This is the last body of a 7 kg robot arm: it joins the final joint's hub to the tool flange, houses a round circuit board of 56 mm, and carries a hand grip on one side. Taking the hub's end face as zero, the hub is 56 mm across and enters 8 mm, with eight M3 threads on 48 mm and a 3 mm dowel on 31 mm, and the arm's leads come through its 20 mm bore into a rubber bush, which grips them in a like hole in this part; the flange's 82 mm rim seats at 51 mm and sinks in 4 mm, with eight M3 screws and a dowel on 74 mm; the grip's plate needs a flat 46 mm off the axis, with M3 threads 10 mm to each side at 8 and 28 mm and a 7 mm lead hole at 19 mm, and its shell ends at 34 mm with a tongue 1.9 mm thick and 1.9 mm long, its end rounded to a radius of 9.9 mm, 12.5 mm above that flat. An M8 socket goes opposite the grip, an 8 mm wide rubber ring sits on 85 mm round the hub end, the wrist behind is 88 mm across, torque peaks at 41.5 N m, and 400 are made yearly.

Most faces here are seats, threads or bores that must agree with each other, so a casting would be machined nearly all over. At 400 a year I mill it from a 6061 block and paint it, with the seats, bores, threads and the tongue's slot masked, as paint would fill fits of 0.04 mm and the tongue's 0.1 mm of play.

The body is 88 mm round and 63 mm long. A 6 mm web rests on the hub. In front of it a room of 68 mm is open to the front, so a straight driver reaches the eight hub screws before the board goes in. At 2 kN each they hold 8 × 2 × 0.15 × 24 = 58 N m by friction, against 41.5. Three M2.5 threads in the web take the board's posts.

The wall is 10 mm thick, and 12 mm under the grip's flat, enough for M3 threads 7 mm deep. In front of the flat a nose 38 mm wide carries on the grip's outline. It has the slot for the shell's tongue, which saves screws at that end. Its front leans back 27° from the flange's plane and its edges are rounded by 2.5 mm.

The part in build123d (millimetres):

```python
"""Tool head. z runs from the wrist axis toward the tool, so the hub's end face, the brief's zero, lies at z = 208.5. The grip stands toward -y."""

import math
from typing import NamedTuple
from build123d import *

SHOULDER_HEIGHT = 404
UPPER_ARM = 437.5
FOREARM = 412.5
HAND = 275.5  # wrist axis to the face of the tool flange
PITCH_AXES = (2, 3, 5)
SEAM = 17  # the pitch seams lie this far to the near side of the centre plane
FOREARM_SEAM = 215  # from the elbow
TOOL_SEAM = 204.5  # from the wrist axis
RING_WIDTH, RING_THICK = 8, 1.5
RUNNING_GAP = 0.5
BAND_TOP = 224
EDGE = 0.3
SLIDE_FIT = 0.04
HUB_FIT = 0.03
PITCH = {2: 0.4, 2.5: 0.45, 3: 0.5, 4: 0.7, 5: 0.8, 6: 1, 8: 0.5, 12: 0.75, 16: 1}
CLEAR = {2: 2.4, 2.5: 2.9, 3: 3.4, 4: 4.5, 5: 5.5, 10: 11}


class Knuckle(NamedTuple):
    """Where a link's tube swings aside through a neck into the barrel of a pitch joint. Lengths run from the joint's axis."""

    barrel: float
    tube: float
    side: int  # 1: the far side, which holds the motor; -1: the near side, which is driven
    inner: tuple  # where the neck's inner side leaves the seam, and where it has reached the tube
    outer: tuple  # how far its outer side stands off the centre plane, and where it has reached the tube
    waist: tuple  # its least width, where it starts to swell, and where it has reached the tube
    blend: float  # reach of the fillet between neck and barrel
    rim: float  # the cap's seat, off the centre plane
    dome: float  # height of the cap
    wall: float

    @property
    def face(self):
        """The barrel's end at the seam, off the centre plane."""
        return RING_WIDTH / 2 + RUNNING_GAP - SEAM if self.side > 0 else SEAM - RING_WIDTH / 2


SHOULDER = Knuckle(134, 135, 1, (76, 131), (120, 168), (84, 75, 162), 50, 86, 28, 5.5)
FOREARM_TIP = Knuckle(88, 90, 1, (48, 98), (114, 134), (63, 79, 129), 30, 78, 23, 4.5)
WRIST = Knuckle(88, 88, -1, (46, 102), (92, 146), (64, 59, 128), 30, 68, 17, 4.5)
SPIGOT, SPLINE_PILOT = 2.5, 2  # length of the pilots
SHIM = 0.2
WAVE_ROOM = 1
RING_SCREWS = 8
SIGNAL_WAY = 134
SIGNAL_PITCH = 5  # the two leads of the signal way lie this far to each side
POST = 5
POST_SCREW = 2.5
BRACKET_THICK = 2
READER_HIGH = 2.1
ENCODER_RING, ENCODER_GAP = 1.5, 0.3
GLUE_LENGTH = 5  # of the hollow shaft in the output flange
SHIELD, SHIELD_GAP = 1.2, 0.6  # a collar of the motor shaft keeps the field of the rotor's magnets off the encoder


class Socket(NamedTuple):
    """A socket that lies flat on a board."""

    x: float  # the middle of its mouth
    y: float
    facing: float
    high: float  # its leads, over the board
    deep: float  # they end so far inside it
    plug: float  # its plug stands so far out
    pins: tuple  # to the left of its middle: plus and minus, or U, V and W, or the cores of the bus


XT30, PICO_LOCK, JST_GH = (2.6, 6, 9), (1.2, 2, 3), (2.2, 0.5, 3, (0,))
BUS_PINS = (3.1, 1.25, -0.6, -3.1)
BUS_GH = (*JST_GH[:3], BUS_PINS)


class Discs(NamedTuple):
    """The two round boards of a joint."""

    size: str
    d: float
    bore: float
    thick: float
    posts: float  # radius
    notch: float  # radius at which the notches for motor and brake leads end
    signal_notch: float
    link: tuple  # the stacking header
    brake: tuple  # an upright socket
    rim_power: Socket  # the harness is handed on between the sockets at the rim and those that face the bore
    rim_bus: Socket
    bore_power: Socket
    bore_bus: Socket
    phases: Socket


SMALL_DISCS = Discs("S", 58, 13, 1.2, 22.5, 19, 23, (-11.5, -4), (-7, -21.5), Socket(23, 6.5, 0, *PICO_LOCK, (-1, 1)), Socket(22.5, -5.4, 0, *BUS_GH),
                    Socket(5, 9, 240, *PICO_LOCK, (-1, 1)), Socket(0, -11.5, 90, *BUS_GH), Socket(-10, 23, 90, *PICO_LOCK, (3, 1, -3)))
LARGE_DISCS = Discs("L", 80, 22, 1.6, 32, 28, 33, (-17, -4), (17, -28), Socket(38, 8.5, 0, *XT30, (-2.5, 2.5)), Socket(36.5, -8.5, 0, *BUS_GH),
                    Socket(-9.3, -20, 65, *XT30, (2.5, -2.5)), Socket(10, -14, 125, *BUS_GH), Socket(-14, 29, 180, *XT30, (-3.5, 0, 3.5)))


class Coupling(NamedTuple):
    """A V-clamp under a seam ring: its two halves wedge a flange of the hub and one of the link ring together."""

    flange: float
    rim: float  # a flange's thickness at its edge
    neck: float
    floor: float  # of the link ring
    outside: float  # the seam ring's seat
    gap: float  # between the halves
    screw_at: float  # radius
    screw_seat: float  # from the middle of the gap
    screw: int  # lengths
    dowel: int


class Joint:
    """One size of joint module: its named sizes, and the levels that follow from them."""

    def __init__(self, **sizes):
        vars(self).update(sizes)
        self.race = -self.roller[2]
        self.clamp_top = self.clamp_rim - SPIGOT
        self.hub_top = self.clamp_top + self.bolt + RUNNING_GAP + self.hub_grip
        self.spline_top = self.race - self.disc
        self.spline_foot = self.spline_top - self.spline[1]
        self.gear_room = self.spline_top + SPLINE_PILOT + 0.5
        self.boss_foot = self.spline_top - self.cup
        self.boss_top = self.boss_foot + self.boss[2]
        self.plate_top = self.boss_top + self.cup_plate
        self.sensor_hub = self.boss_foot - SHIM
        self.sensor_top = self.sensor_hub + SPIGOT
        self.rim_top = self.sensor_top - self.spigots[0]
        self.rim_foot = self.rim_top - self.sensor_rim
        self.gauge_room = self.rim_foot - self.spigots[1] - 0.5
        self.shelf = self.rim_foot - self.motor_flange
        self.journal_top = self.gauge_room - self.shaft_seal[2] - 0.3 - self.snap_ring[1]
        self.journal_foot = self.journal_top - self.ball[2]
        self.stack_top = self.journal_foot - 2
        self.stack_foot = self.stack_top - self.motor[1]
        self.motor_end = self.stack_foot - max(self.winding + 0.5, SHIELD_GAP + SHIELD + ENCODER_RING + ENCODER_GAP + READER_HIGH)
        self.brake_room = self.motor_end - BRACKET_THICK
        self.brake_top = self.brake_room - 0.5
        self.brake_foot = self.brake_top - self.brake[1]
        self.back = self.brake_foot - self.back_wall
        self.tail = self.back - READER_HIGH - ENCODER_GAP - ENCODER_RING
        self.sensor_board = self.back - POST
        self.drive_board = self.sensor_board - self.discs.thick - POST
        self.end = self.drive_board - self.discs.thick
        self.shank_foot = self.stack_top - 4
        self.seal_seat = self.gear_room + self.ball[2] + WAVE_ROOM
        self.flange_top = self.seal_seat + self.nose_seal[2] + GLUE_LENGTH
        self.split = self.hub_top - self.hub_grip / 2
        self.press_bore = self.shank[1] - HUB_FIT
        self.case_circle = (self.motor[0] + self.body) / 4  # radii
        self.lead_circle = self.motor[0] / 2 - 2.8
        self.brake_circle = self.brake[0] / 2 - 3
        self.gauge_lead = (math.sqrt(self.case_circle**2 - SIGNAL_PITCH**2), SIGNAL_PITCH)
        self.gauge_angle = SIGNAL_WAY + math.degrees(math.asin(SIGNAL_PITCH / self.case_circle))


LARGE = Joint(size="L", od=122, bolt=5, bolt_circle=111, register=98, cord=1.5, body=97, case_screw=3, case_sink=0, shelf_thick=13, web=8,
              roller=(70, 100, 13), roller_pitch=84, clamp_rim=6.5, clamp_boss=100, hub_seal=(80, 92, 5), hub_grip=12, hub_bore=32, hub_circles=(49, 70, 44),
              coupling=Coupling(100, 2, 90, 8, SHOULDER.tube - 2 * RING_THICK, 3, 57.5, 12, 25, 20),
              gear=25, teeth=240, disc=7, spline=(85, 10, 75, 63.5, 67), spline_screw=4, cup=31.8, cup_screws=(4, 8, 4.5), cup_plate=2.5, boss=(20, 40, 5.3, 30),
              sensor_rim=9.5, spigots=(3.5, 2.5), spoke=10, spoke_root=27.5, motor_flange=9, shank=(15.6, 18.5, 28), snap_ring=(24.2, 1.2),
              ball=(25, 37, 7), wave_thick=0.5, shaft_seal=(25, 38, 4), nose_seal=(20, 26, 4), tail_ball=(15, 21, 4), tube_bore=(13, 12), reader_circle=20.8,
              motor=(85, 23, 63, 51), winding=5.5, wire=2, brake=(75, 13), brake_flats=22, brake_screw=3, back_wall=4, discs=LARGE_DISCS,
              motor_torque=2.4, motor_speed=1900, motor_amps=12.5, brake_torque=2, gear_torque=(140, 217), torque=(140, 210), power_wire=2.6, lane=3.6,
              grams=dict(roller=(200, 150), spline=215, cup=84, wave=126, stator=461, rotor=191, brake=330, ball=(15, 7), tail_ball=(3, 1.5)))
MEDIUM = Joint(size="M", od=97, bolt=4, bolt_circle=89, register=80, cord=1, body=81, case_screw=2.5, case_sink=0, shelf_thick=10, web=7,
               roller=(60, 76, 8), roller_pitch=67, clamp_rim=5.5, clamp_boss=80, hub_seal=(66, 74, 4), hub_grip=6, hub_bore=25, hub_circles=(41, 57, 38), coupling=None,
               gear=20, teeth=200, disc=6, spline=(70, 7.5, 62, 50.8, 54), spline_screw=3, cup=28.8, cup_screws=(3, 8, 3.5), cup_plate=2, boss=(16, 32, 4.3, 24),
               sensor_rim=6, spigots=(3, 2), spoke=10, spoke_root=22.5, motor_flange=8, shank=(12.5, 14.5, 22), snap_ring=(19.2, 1.2),
               ball=(20, 27, 4), wave_thick=0.3, shaft_seal=(20, 28, 4), nose_seal=(15, 21, 3), tail_ball=(12, 18, 4), tube_bore=(10, 9), reader_circle=17.8,
               motor=(70, 18, 51, 40), winding=5, wire=1.8, brake=(61, 11), brake_flats=17, brake_screw=2.5, back_wall=3.5, discs=LARGE_DISCS,
               motor_torque=1.25, motor_speed=3200, motor_amps=11, brake_torque=1.1, gear_torque=(64, 107), torque=(64, 94), power_wire=2.6, lane=3.6,
               grams=dict(roller=(50, 40), spline=118, cup=56, wave=75, stator=271, rotor=113, brake=190, ball=(4, 2), tail_ball=(2, 1.2)))
SMALL = Joint(size="S", od=79, bolt=3, bolt_circle=73, register=63, cord=1, body=61, case_screw=2.5, case_sink=2.5, shelf_thick=10, web=6,
              roller=(50, 66, 8), roller_pitch=57, clamp_rim=4.5, clamp_boss=66.5, hub_seal=(56, 64, 4), hub_grip=8, hub_bore=20, hub_circles=(34, 48, 31),
              coupling=Coupling(66, 1.3, 59, 5.5, FOREARM_TIP.tube - 2 * RING_THICK, 2, 38.5, 8, 16, 12),
              gear=17, teeth=200, disc=5, spline=(60, 6.5, 54, 43.2, 48), spline_screw=3, cup=27.9, cup_screws=(3, 6, 3.5), cup_plate=1.5, boss=(11, 27.2, 3.6, 19),
              sensor_rim=5, spigots=(3, 2), spoke=8, spoke_root=19.5, motor_flange=8, shank=(8.4, 9.8, 17), snap_ring=(14.4, 1),
              ball=(15, 21, 4), wave_thick=0.2, shaft_seal=(15, 23, 3), nose_seal=(12, 18, 3), tail_ball=(8, 14, 4), tube_bore=(7, 6.5), reader_circle=16.3,
              motor=(50, 14, 35, 26), winding=4, wire=1.4, brake=(42, 9), brake_flats=12, brake_screw=2, back_wall=3, discs=SMALL_DISCS,
              motor_torque=0.42, motor_speed=3800, motor_amps=4.4, brake_torque=0.5, gear_torque=(39, 54), torque=(29, 41.5), power_wire=1.7, lane=2.3,
              grams=dict(roller=(44, 36), spline=74, cup=30, wave=45, stator=113, rotor=49, brake=75, ball=(3, 1.5), tail_ball=(1.3, 0.7)))
JOINTS = (LARGE, LARGE, MEDIUM, SMALL, SMALL, SMALL)
HUB_FACES = (BAND_TOP, 78, 71, FOREARM_SEAM + SMALL.hub_grip / 2, 43, TOOL_SEAM + SMALL.hub_grip / 2)  # along the link, or off the centre plane
PITCH_GRIP = 3  # depth of a pitch link's pilot
CLAMPED_AXES = (1, 4)
HEAD_FRONT = HAND - 12
HEAD_ROOM, HEAD_SCREW, HEAD_SCREW_CIRCLE, HEAD_SCREWS = 68, 3, 74, 8
FLANGE_RIM = (82, 8)
GRIP_GAP = 2
GRIP_SEAT, GRIP_FRONT, NOSE_AT, NOSE_WIDTH, NOSE_BLEND, NOSE_SLOPE, NOSE_ROUND = WRIST.tube / 2 + GRIP_GAP, HAND - 33, 45, 38, 22, 27, 2.5
GRIP_SCREWS, GRIP_LEAD = (10, (HAND - 39, HAND - 59)), (HAND - 48, 7)
GRIP_TONGUE = dict(d=20, reach=2, foot=12.5, thick=2, play=0.1)
TOOL_POSTS = 22
TOOL_POST_ANGLES = (90, 225, 315)
TOOL_SOCKET = (HAND - 36, 8)  # M8, eight pins
FLIP = Rot(180, 0, 0)


class Holes(NamedTuple):
    """A set of like holes. Each place lies on the face, with its z pointing out of it."""

    name: str
    places: list
    d: float
    depth: float
    kind: str = "drilled"  # or "tapped", "reamed"
    through: bool = True
    head: tuple = ()  # counterbore: diameter, depth
    sink: float = 0  # countersink diameter
    point: float = 140  # the drill's angle


def at_angles(radius, angles, z=0, down=False):
    return [Rot(0, 0, a) * Pos(radius, 0, z) * (FLIP if down else Pos()) for a in angles]


def circle_of(d, count, z=0, start=0, down=False):
    return at_angles(d / 2, [start + 360 * n / count for n in range(count)], z, down)


def moved(frame, holes):
    return [h._replace(places=[frame * p for p in h.places]) for h in holes]


def ring_solid(profile):
    """A profile of (radius, z) turned about z."""
    return Solid.revolve(Face(Wire.make_polygon([(r, 0, z) for r, z in profile])), 360, Axis.Z)


def rod(d, low, high):
    return Solid.make_cylinder(d / 2, high - low, Plane.XY.offset(low))


def drill(holes):
    """Cuts sets of holes out of the part in hand. Blind ones end in the drill's point, under a thread two pitches deeper."""
    cutters = []
    for h in holes:
        r = h.d / 2
        mouth = [(h.head[0] / 2, 0), (h.head[0] / 2, -h.head[1]), (r, -h.head[1])] if h.head else [(h.sink / 2 + 0.1, 0.1), (r, r - h.sink / 2)] if h.sink else [(r, 0)]
        core, run_out = (r - PITCH[h.d] / 2, 2 * PITCH[h.d]) if h.kind == "tapped" else (r - 0.1, 0.7) if h.kind == "reamed" else (r, 0)
        floor = [(core, -h.depth), (core, -h.depth - run_out)] if run_out else []
        end = [(0, -h.depth)] if h.through else [*floor, (0, -h.depth - run_out - core / math.tan(math.radians(h.point / 2)))]
        cutters += [p * ring_solid([(0, mouth[0][1]), *mouth, (r, -h.depth), *end]) for p in h.places]
    add(cutters, mode=Mode.SUBTRACT)


def turn(profile, mode=Mode.ADD):
    """Revolves a profile of (radius, z) into the part in hand."""
    revolve(Face(Wire.make_polygon([(r, 0, z) for r, z in profile])), Axis.Z, mode=mode)


def module_frame(axis, driven=False):
    """The module of axis 1 to 6 in the link that holds it, or its output side in the link that it drives. x points to the roomy side."""
    along = HUB_FACES[axis - 1] - JOINTS[axis - 1].hub_top
    if axis in PITCH_AXES:
        height = 0 if driven else {2: SHOULDER_HEIGHT, 3: UPPER_ARM, 5: FOREARM}[axis]
        return Location(Plane((0, -along, height), (0, 0, 1 if driven else -1), (0, -1, 0)))
    return Pos(0, 0, along) * Rot(0, 0, 90 if driven and axis < 6 else -90)


def driven_face(axis):
    """The end of the link that a module drives."""
    j = JOINTS[axis - 1]
    return j.hub_top - HUB_FACES[axis - 1] + WRIST.face if axis in PITCH_AXES else j.hub_top if axis in CLAMPED_AXES else j.hub_top - j.hub_grip


def hub_pilot(axis):
    """The bore of a driven link for its hub or its link ring, and the level of its web."""
    j = JOINTS[axis - 1]
    return (j.coupling.neck, j.hub_top + j.coupling.floor) if axis in CLAMPED_AXES else (j.hub_seal[0], j.hub_top)


def hub_seat(axis, d):
    """What is machined out of a driven link: the seat of the seam ring, the room for the module, the pilot for its hub and the cable way."""
    j, end, (bore, web) = JOINTS[axis - 1], driven_face(axis), hub_pilot(axis)
    pilot, way, seat, step = bore / 2, j.hub_bore / 2, d / 2 - RING_THICK, j.hub_top - PITCH_GRIP
    rim = [(d / 2 + 7, end)] if axis in CLAMPED_AXES else [(d / 2 + 7, end + RING_WIDTH), (seat, end + RING_WIDTH), (seat, end + EDGE), (seat - EDGE, end)]
    room = [((j.od + 1) / 2 + EDGE, end), ((j.od + 1) / 2, end + EDGE), ((j.od + 1) / 2, step)] if axis in PITCH_AXES else []
    step = step if room else end
    return [(0, end - 6), (d / 2 + 7, end - 6), *rim, *room, (pilot + EDGE, step), (pilot, step + EDGE), (pilot, web), (way, web), (way, web + j.web + 3), (0, web + j.web + 3)]


def link_screw_places(j, z, down=False):
    return circle_of(j.hub_circles[1], RING_SCREWS, z, 180 / RING_SCREWS, down)


def hub_dowel(j, z, down=False):
    return at_angles(j.hub_circles[2] / 2, [0], z, down)


def hub_holes(axis):
    """In the web of a driven link: the dowel's hole, and those of the screws that go through it into the hub, or from the link ring into it."""
    j, web = JOINTS[axis - 1], hub_pilot(axis)[1]
    size = (j.bolt, j.web + 1, "tapped") if axis in CLAMPED_AXES else (CLEAR[j.bolt], j.web + 3)
    return [Holes("Dowel", hub_dowel(j, web, down=True), j.bolt, j.web + 1, "reamed"), Holes("Link screws", link_screw_places(j, web, down=True), *size)]


HEAD_BACK, HEAD_FLOOR = TOOL_SEAM - RING_WIDTH / 2, HUB_FACES[5] + SMALL.web
FLANGE_BACK = HEAD_FRONT - FLANGE_RIM[1] / 2
HEAD_WALL = GRIP_SEAT - HEAD_ROOM / 2
GRIP_SIDE = Location(Plane((0, -GRIP_SEAT, 0), (1, 0, 0), (0, -1, 0)))  # z out of the grip's seat, y along the wrist
NOSE_FACE = GRIP_SIDE * Pos(0, HEAD_FRONT, WRIST.tube / 2 - GRIP_SEAT) * Rot(NOSE_SLOPE - 90, 0, 0)
TOOL_SOCKET_FACE = Location(Plane((0, WRIST.tube / 2 - 1, TOOL_SOCKET[0]), (1, 0, 0), (0, 1, 0)))
GRIP_SCREW_PLACES = [Pos(s * GRIP_SCREWS[0], y) for s in (-1, 1) for y in GRIP_SCREWS[1]]
TONGUE_PLACE = Pos(0, GRIP_FRONT + GRIP_TONGUE["reach"] - GRIP_TONGUE["d"] / 2, GRIP_TONGUE["foot"])  # the middle of its arc, on the grip's seat


def head_outline():
    """The round head with the nose that carries the grip."""
    with BuildSketch() as outline:
        Circle(WRIST.tube / 2)
        with Locations((0, -NOSE_AT)):
            Circle(NOSE_WIDTH / 2)
        fillet([v for v in outline.vertices() if abs(math.hypot(v.X, v.Y) - WRIST.tube / 2) < 0.01 and v.Y < -1], NOSE_BLEND)
    return outline.sketch


def flange_screws(z):
    return circle_of(HEAD_SCREW_CIRCLE, HEAD_SCREWS, z, 180 / HEAD_SCREWS)


def head_holes():
    return dict(
        back=[*moved(module_frame(6, driven=True), hub_holes(6)),
              Holes("Board posts", at_angles(TOOL_POSTS, TOOL_POST_ANGLES, HUB_FACES[5], down=True), POST_SCREW, SMALL.web, "tapped")],
        front=[Holes("Flange screws", flange_screws(FLANGE_BACK), HEAD_SCREW, 9, "tapped", False),
               Holes("Flange dowel", [Pos(HEAD_SCREW_CIRCLE / 2, 0, FLANGE_BACK)], HEAD_SCREW, HEAD_SCREW + 1, "reamed", False)],
        grip=[Holes("Grip plate screws", [GRIP_SIDE * p for p in GRIP_SCREW_PLACES], 3, 7, "tapped", False), Holes("Grip lead", [GRIP_SIDE * Pos(0, GRIP_LEAD[0])], GRIP_LEAD[1], HEAD_WALL + 2)],
        socket=[Holes("Tool socket", [TOOL_SOCKET_FACE * Pos(0, 0, 1)], TOOL_SOCKET[1], HEAD_WALL + 1, "tapped", head=(12, 1))])


with BuildPart() as head:
    extrude(Pos(0, 0, HEAD_BACK) * head_outline(), HEAD_FRONT - HEAD_BACK)
    with Locations(NOSE_FACE):
        Box(WRIST.tube, WRIST.tube, 30, align=(Align.CENTER, Align.MAX, Align.MIN), mode=Mode.SUBTRACT)
    fillet(head.edges().filter_by(GeomType.ELLIPSE), NOSE_ROUND)
    with Locations(GRIP_SIDE * Pos(0, GRIP_FRONT)):
        Box(WRIST.tube, WRIST.tube, 30, align=(Align.CENTER, Align.MAX, Align.MIN), mode=Mode.SUBTRACT)
    add(GRIP_SIDE * TONGUE_PLACE * rod(GRIP_TONGUE["d"], 0, GRIP_TONGUE["thick"]), mode=Mode.SUBTRACT)
    add(module_frame(6, driven=True) * ring_solid(hub_seat(6, WRIST.tube)), mode=Mode.SUBTRACT)
    room, seat = HEAD_ROOM / 2, (FLANGE_RIM[0] + SLIDE_FIT) / 2
    turn([(0, HEAD_FLOOR), (room, HEAD_FLOOR), (room, FLANGE_BACK), (seat, FLANGE_BACK), (seat, HEAD_FRONT - EDGE), (seat + EDGE, HEAD_FRONT), (0, HEAD_FRONT)], Mode.SUBTRACT)
    drill(sum(head_holes().values(), []))

result = head.part
```
